- Half of a toy robot's left boot, on the side toward the other boot. It carries the toy, which weighs 3 N.
- Datum: boot mid-plane x = 0 (this half is at -x), y backward, floor z = 0.
- Outer half: joined at x = 0 by screws from this side at (y, z) = (-22, 13.3) and (23, 13.3). It offers round spigots 3.7 mm across and 1 mm high.
- Rollers: two, 11 mm across and 12 mm long, on 2 mm pins at (-15, 5.5) and (17.5, 5.5). A third pin, at (-6.5, 11.5), carries a pawl 12 mm long, whose tooth is in the outer half. All pins reach x = -15.
- Two links: 3.4 mm trunnions at (-8, 30) and (4, 30), reaching x = -6.5, with shoulders at x = -3.7. The links leave through the top as a post 7 x 6.8 mm and swing 6 degrees each way.
- Ornament: 3 mm peg at (9.5, 26), head 7.6 mm.
- The boot must catch the toy when it leans.
- Load: 18 N fore and aft at the links.
- The other boot's middle is 55 mm away.
- 100,000 a year.

All pins, trunnions and screws run sideways, so this half is pulled sideways from its mould and every bearing is a plain cored hole. It is ABS with a wall of 1.8 mm.

Bosses for the pins begin 6.15 mm from the mid-plane, which leaves the rollers 0.15 mm on this side. The two axle bosses run into the sole by 0.3 mm and more, where the weight goes. The 2 mm ribs drawn under them lie wholly inside boss and sole, and add nothing. The links turn in holes of 3.58 mm, in bosses that end 0.15 mm from their shoulders.

The screw heads sink into tubes on this side, where they are hidden between the boots. Sockets at the seam take the outer half's spigots.

The sole has open pockets for the rollers, and the cuff has a slot in which the post swings. Their edges lean 3 degrees, because the mould halves shut on each other there. Skids at y = -25.6 and 29.1 hang 0.6 mm above the floor, and touch it after about 3 degrees of lean.

CAD program (CadQuery, mm):

```python
"""Left inner boot."""

import math
import cadquery as cq

SKIN, WALL = 1.8, 1.5  # the shells of head, torso and boots; all other walls
DRAFT, CORE_DRAFT, SHUT_OFF = 0.8, 0.6, 3  # the last is for edges along which the halves of a mould shut on each other
RELIEF = 0.5
HIGH_RELIEF = 1.0
SCREW_HOLE, HEAD_ROOM = 2.4, 4.9  # for ISO 7049 ST2.2 tapping screws
BOSS, TUBE = 4.6, 7.3  # the boss that a screw bites in, and the tube that its head sinks in
SPIGOT, SPIGOT_HIGH = 3.7, 1.0  # each boss ends in a spigot that locates the other half
SEAT = SPIGOT_HIGH + WALL  # a shell screw's head lies so far behind the seam
PIN = 2.0
CHEST_PEG = 3.0
GEAR_Y, CRANK_Z = -8, 67
THROW = 2
BOOT_Y = -3
LEG_Y, STAY_Y, HIP_Z, ANKLE_Z = -11, 1, 86, 30
YOKE_SPAN = math.hypot(GEAR_Y - LEG_Y, HIP_Z - CRANK_Z)
SWING = math.degrees(math.asin(THROW / YOKE_SPAN))
POST_HALF = 3.5
POST_DEEP = 6.8
POST_LOW = 41.5
ANKLE_PIN = 3.4
ANKLE_BOSS = 6.4
ANKLE_FACE = POST_HALF + 0.35
BOOT = ((1.6, 27.5, 31, 17.5, 2.6, 2.9), (6, 29.3, 31, 18.2, 2.6, 2.9), (13, 30, 29.8, 18.4, 2.6, 2.9), (20, 28.7, 27.8, 18, 2.4, 2.9), (24, 24.5, 26.3, 17.4, 2.2, 2.9),
        (26, 17, 25.4, 17, 2.5, 2.9), (29, 13.8, 23.8, 16.3, 2.9, 2.9), (35, 12, 20, 14.6, 3, 2.9), (40.5, 10.4, 15.2, 12.6, 3, 2.9))
BOOT_RAKE, CUFF_R, CUFF_Z = 0.13, 7.2, 47
BOOT_STRAP = ((-19, 27), (-19, 33), (-8, 33.3, 2), (10, 12, 3), (12, 3), (2.2, 3), (0.8, 7.5, 2), (-11.3, 26.3, 2))
BOOT_PATCH = ((-7.3, 30.8), (-9.3, 25.7), (2.9, 8.8), (6.3, 14))
HEEL_PLATE = ((36, 23), (24.6, 22.6, 1), (22.3, 15, 5), (18.5, 4.5, 1), (36, 4.2))
TOE_RIBS = ((2.6, 6.4, 9.4), (7.8, 10.2, 7.6), (11.2, 13.6, 7.6), (14.6, 17, 7.6))  # from, to, half width
BOOT_SCREWS = ((-22, 13.3), (23, 13.3))
ANKLE_BUTTON = (17.7, 9.5, 26, 7.6)  # seat x, y, z, diameter
ROLLERS_Y, ROLLER_R, ROLLER_HALF, AXLE_LONG = (-15, 17.5), 5.5, 6, 30
TYRE_HALF = 3
SKIDS_Y, SKID_Z = (-25.6, 29.1), 0.6  # under toe and heel; they meet the floor before the toy can tip
PAWL_AT = (-6.5, 11.5)
BOOT_PINS = (*((y, ROLLER_R) for y in ROLLERS_Y), PAWL_AT)


def sin(degrees):
    return math.sin(math.radians(degrees))


def cos(degrees):
    return math.cos(math.radians(degrees))


def rect(u0, u1, v0, v1):
    return [(u0, v0), (u1, v0), (u1, v1), (u0, v1)]


def outline(plane, points, radius=0):
    """A closed wire on a workplane. Corners are rounded by their third number, or else by radius."""
    corners = []
    for k, p in enumerate(points):
        here, r = cq.Vector(*p[:2]), p[2] if len(p) > 2 else radius
        u, v = (cq.Vector(*q[:2]) - here for q in (points[k - 1], points[(k + 1) % len(points)]))
        half = u.getAngle(v) / 2
        reach = min(r * math.cos(half) / math.sin(half) if r else 0, 0.49 * u.Length, 0.49 * v.Length)
        # half is in radians here
        u, v = u.normalized(), v.normalized()
        if reach > 0.01:
            middle = here + (u + v).normalized() * (reach * (1 - math.sin(half)) / math.cos(half))
            corners.append((here + u * reach, middle, here + v * reach))
        else:
            corners.append((here,))
    wire = plane.moveTo(corners[-1][-1].x, corners[-1][-1].y)
    for first, *arc in corners:
        wire = wire.lineTo(first.x, first.y)
        if arc:
            wire = wire.threePointArc(*arc)
    return wire.close()


def prism(points, start, end, radius=0, draft=0):
    """An outline (y, z) drawn at x = start and extruded to x = end, narrowing by draft."""
    return outline(cq.Workplane("YZ", origin=(start, 0, 0)), points, radius).extrude(end - start, taper=draft)


def rods(spots, d, start, end, draft=0):
    """Round bodies along X, of diameter d at start, narrowing by draft toward end."""
    long, way = abs(end - start), cq.Vector(math.copysign(1, end - start), 0, 0)
    bodies = []
    for y, z in spots:
        at = cq.Vector(start, y, z)
        if draft:
            bodies.append(cq.Solid.makeCone(d / 2, d / 2 - long * math.tan(math.radians(draft)), long, at, way))
        else:
            bodies.append(cq.Solid.makeCylinder(d / 2, long, at, way))
    return cq.Workplane().newObject(bodies)


def lead_ins(spots, d, face, size=0.3):
    """The chamfers at the mouths of holes."""
    return rods(spots, d + 2 * size + 0.2, face - 0.1, face + size + 0.1, 45)


def through(rows, z):
    """The row at height z, on curves that pass through the given rows and never overshoot them."""
    k = min(max(sum(r[0] <= z for r in rows) - 1, 0), len(rows) - 2)
    step = rows[k + 1][0] - rows[k][0]
    t, out = min(max((z - rows[k][0]) / step, 0), 1), []
    for i in range(1, len(rows[0])):
        before, here, after = ((rows[j + 1][i] - rows[j][i]) / (rows[j + 1][0] - rows[j][0]) for j in (max(k - 1, 0), k, min(k + 1, len(rows) - 2)))
        p, q = (2 * u * here / (u + here) * step if u * here > 0 else 0 for u in (before, after))
        out.append((1 + 2 * t) * (1 - t) ** 2 * rows[k][i] + t * (1 - t) ** 2 * p + t * t * (3 - 2 * t) * rows[k + 1][i] + t * t * (t - 1) * q)
    return out


def evenly(fine, gaps, count):
    """Rows at even steps along a fine chain of rows that lie the given gaps apart."""
    run, out = [0], []
    for gap in gaps:
        run.append(run[-1] + gap)
    for k in range(count):
        s = run[-1] * k / (count - 1)
        i = min(sum(r <= s for r in run), len(gaps)) - 1
        t = (s - run[i]) / (run[i + 1] - run[i])
        out.append([u + (v - u) * t for u, v in zip(fine[i], fine[i + 1])])
    return out


def levels(rows, out, count):
    """Rows at even steps along the skin, moved outward by out (inward if negative)."""
    low, high, fine = rows[0][0] - out, rows[-1][0] + out, []
    ball = [(out * sin(a), out * cos(a)) for a in range(-90, 91, 5)]
    for z in (low + (high - low) * k / 400 for k in range(401)):
        near = [(through(rows, z + dz), r) for dz, r in ball if rows[0][0] - 1e-6 <= z + dz <= rows[-1][0] + 1e-6]
        fine.append((z, *((max if out > 0 else min)(row[i] + r for row, r in near) for i in range(3)), *through(rows, z)[3:]))
    gaps = [math.hypot(b[0] - a[0], math.dist(a[1:4], b[1:4]) * 0.7) for a, b in zip(fine, fine[1:])]
    return evenly(fine, gaps, count)


def arch(z, left, right, high, n_left, n_right, tilt, rake=0):
    """Half a section, from x = -left over y = high to x = right. n: 2 is an ellipse, 3 is full. Its feet lean in, and it is tilted, for draft."""
    mid, half, lean, fine = (right - left) / 2, (right + left) / 2, sin(1.5), []
    for k in range(401):
        c, s = cos(k * 0.45), sin(k * 0.45) if k < 400 else 0
        n = n_right if c > 0 else n_left
        y = high * s ** (2 / n)
        x = mid + (half - lean * y) * math.copysign(abs(c) ** (2 / n), c)
        fine.append((x, y, z + tilt * y + rake * x))
    gaps = [math.dist(a, b) for a, b in zip(fine, fine[1:])]
    points = [cq.Vector(*p) for p in evenly(fine, gaps, 13)]
    ways = [cq.Vector(-lean, way, way * tilt - rake * lean).normalized() * (sum(gaps) / 12) for way in (1, -1)]
    return cq.Wire.assembleEdges([cq.Edge.makeSpline(points, tangents=ways, parameters=list(range(13)), scale=False), cq.Edge.makeLine(points[-1], points[0])])


def tilt_at(rows, z):
    return sin(DRAFT) * (1 - 2 * (z - rows[0][0]) / (rows[-1][0] - rows[0][0]))


def boot_skin(out=0):
    """The +x half of a boot. Its top falls toward the heel."""
    arches = [arch(z, back, front, half, n_back, n_front, tilt_at(BOOT, z), BOOT_RAKE * max((z - 27) / (BOOT[-1][0] - 27), 0) ** 2)
              for z, front, back, half, n_front, n_back in levels(BOOT, out, 28)]
    return cq.Workplane(obj=cq.Solid.makeLoft(arches)).rotate((0, 0, 0), (0, 0, 1), -90)


def boot_cone(out=0):
    """The cone below the cuff."""
    rows = ((35.5 + out, 16.6, 9.8, 12.6), (44.2 + out, 8, 7.6, 7.5))
    arches = [arch(z, back + out, front + out, half + out, n, n, -sin(DRAFT)) for (z, back, front, half), n in zip(rows, (2.7, 2.1))]
    return cq.Workplane(obj=cq.Solid.makeLoft(arches, True)).rotate((0, 0, 0), (0, 0, 1), -90)


def boot_cuff(out=0):
    """The cuff round the leg."""
    points = ((0, 40), (CUFF_R + out, 40), (CUFF_R + out, CUFF_Z + out - 0.15, 0.8), (0, CUFF_Z + out + 0.25))
    return outline(cq.Workplane("YZ"), points).revolve(180, (0, 0, 0), (0, -1, 0))


def boot_outside():
    x, y, z, d = ANKLE_BUTTON
    plates = (
        prism(BOOT_STRAP[::-1], -1, 20, draft=DRAFT)
        .union(prism(HEEL_PLATE, -1, 20, draft=DRAFT))
        .union(prism(rect(-16, -7, 34, 39.8), -1, 9.5, draft=1))
        .union(prism(rect(16.2, 24, 34, 35.6), -1, 11, draft=1))
        .union(prism(((-34, 2.2), (-14.3, 2.2), (-14.3, 26.2), (-34, 28)), -1, 10.2, draft=1))
    )
    ribs = (
        prism(BOOT_PATCH, 8, 22, 0.8)
        .union(prism(rect(-16, -8.6, 35.3, 38.6), -1, 6.5, draft=1))
        .union(prism(((-34, 18), (-15.5, 18), (-15.5, 26.8), (-34, 29)), -1, TOE_RIBS[-1][2], draft=1))
    )
    for low, high, half in TOE_RIBS:
        ribs = ribs.union(prism(rect(-34, -22, low, high), -1, half, draft=1))
    boot = (
        boot_skin()
        .union(plates.intersect(boot_skin(RELIEF)))
        .union(ribs.intersect(boot_skin(HIGH_RELIEF)))
        .union(boot_cone())
        .union(boot_cuff())
        .union(prism(rect(-12, 18, 37, 43.6), -1, 4.6, draft=1).intersect(boot_cone(RELIEF)))
        .union(rods([(y, z)], d + 0.8, x, x - 3.6, -8))
    )
    for at in SKIDS_Y:
        boot = boot.union(prism(((at - 1.5, 2.2), (at - 1.5, SKID_Z, 0.5), (at + 1.5, SKID_Z, 0.5), (at + 1.5, 2.2)), 0, 2.6))
    return boot


def boot_shell():
    """The +x half of a boot, with the tubes for the screws."""
    ankles = [(y - BOOT_Y, ANKLE_Z) for y in (LEG_Y, STAY_Y)]
    cavity = (
        boot_skin(-SKIN)
        .union(boot_cone(-SKIN))
        .union(boot_cuff(-SKIN))
        .cut(rods(BOOT_SCREWS, TUBE, -1, 40, -CORE_DRAFT))
        .cut(rods(BOOT_PINS, BOSS, ROLLER_HALF + 0.15, 22, -CORE_DRAFT))  # for the axles and the pawl's pin
    )
    for y, z in BOOT_PINS[:2]:
        cavity = cavity.cut(prism(rect(y - 1, y + 1, 1, z), ROLLER_HALF + 0.15, 22))
    cavity = (
        cavity
        .cut(rods([(PAWL_AT[0] - 6, PAWL_AT[1] + 2.2)], 2, TYRE_HALF + 0.6, 22, -CORE_DRAFT))  # stop over the pawl's tooth, which in the left boot is in the outer half; idle in this one
        .cut(rods(ankles, ANKLE_BOSS, ANKLE_FACE, 18, -CORE_DRAFT))  # bearings of leg and stay
    )
    shell = boot_outside().cut(cavity).cut(rods(BOOT_PINS, PIN + 0.22, ROLLER_HALF, AXLE_LONG / 2 + 0.15, CORE_DRAFT))
    for at, end in zip(ankles, (11, 14)):
        shell = shell.cut(rods([at], ANKLE_PIN + 0.18, ANKLE_FACE - 0.1, end, CORE_DRAFT))
    return (
        shell
        .cut(lead_ins(BOOT_PINS, PIN + 0.2, ROLLER_HALF + 0.15))
        .cut(lead_ins(ankles, ANKLE_PIN + 0.18, ANKLE_FACE))
        .cut(rods(BOOT_SCREWS, SPIGOT + 0.5, -0.5, SPIGOT_HIGH, 8))
    )


def make_right_inner_boot():
    x, y, z, _ = ANKLE_BUTTON
    boot = (
        boot_shell()
        .cut(rods([(y, z)], CHEST_PEG + 0.08, x + 1, x - 4.5))
        .cut(rods(BOOT_SCREWS, SCREW_HOLE, 0.5, SEAT + 1))
        .cut(rods(BOOT_SCREWS, HEAD_ROOM, SEAT, 22, -CORE_DRAFT))
    )
    # The slot in which the post swings, and the pockets for the rollers.
    reach = POST_DEEP / 2 + (CUFF_Z - ANKLE_Z) * sin(SWING) + 0.5
    boot = boot.cut(prism(rect(-reach, reach, POST_LOW - 2, CUFF_Z + 2), -1, POST_HALF + 0.2, draft=SHUT_OFF))
    for at in ROLLERS_Y:
        boot = boot.cut(prism(rect(at - 5.85, at + 5.85, -1, 3.95), -1, ROLLER_HALF + 0.15, draft=SHUT_OFF))
    return boot


result = make_right_inner_boot().mirror("YZ")
```
